One pole of a 48 V rectifier passes 121 A through this contact into a shelf socket for 7.2 mm pins. Distances run forward from the case's rear face: the precharge tips are at 5.5 mm and must touch 3.5 mm earlier than this pin, a plastic housing surrounds it from 20 to 35.5 mm and is 12 mm across behind 23 mm, a copper bar 3.04 mm thick with a 7.16 mm hole begins at 38 mm, and the other pole's bar crosses behind it at 48 mm. The plug takes up to 150 N to part, which in the worst case hangs on this one pin; 10,000 pins are needed a year, and modules are swapped with the shelf live.

At 121 A the pin should be copper: its 7.2 mm diameter gives 40.7 mm², so it carries 3.0 A/mm². It is a round body with several steps, so it is turned, and then silver-plated for the contact. The tip lies at 9 mm, which gives the precharge pins their 3.5 mm lead, and its edge is rounded by 0.6 mm to enter the socket.

Inside the housing the shank grows to 9 mm. A groove 2 mm wide, back down to 7.2 mm, fills with plastic and locks the pin both ways. If all 150 N hung on that plastic ring, its shear would be 150 / (3.14 x 9 x 2) = 2.7 MPa.

The shank ends at 38 mm in a shoulder that the bar bears on. The tail behind it is 0.04 mm larger than the bar's hole, so the bar stays put while it is soldered. It is 3.8 mm long, passes right through the bar and stays 6.2 mm short of the other pole's.

CAD program (FreeCAD, mm):

```python
"""Plus pin."""

import FreeCAD as App
import Part
from FreeCAD import Vector

PLUG_Y = (2.6, 23)
POWER_PIN = 7.2
POWER_TIP = 9
POWER_SHANK = 9
POWER_NOSE = 0.6
PLUS_END = 38
POWER_EDGE = 0.3
POWER_GROOVE = (26, 28)
POWER_TAIL = 3.8

end = PLUS_END

floor, r, shank, (near, far), tail = PLUG_Y[1], POWER_PIN / 2, POWER_SHANK / 2, POWER_GROOVE, end + POWER_TAIL

pin = Part.makeCylinder(r, tail - POWER_TIP, Vector(0, 0, POWER_TIP))
pin = pin.multiFuse([
    Part.makeCylinder(shank, near - floor, Vector(0, 0, floor)),
    Part.makeCylinder(shank, end - far, Vector(0, 0, far)),
]).removeSplitter()

nose = min(pin.Edges, key=lambda e: e.CenterOfMass.z)
pin = pin.makeFillet(POWER_NOSE, [nose])
rim = max(pin.Edges, key=lambda e: e.CenterOfMass.z)
pin = pin.makeChamfer(POWER_EDGE, [rim])

result = pin
Part.show(result)
```
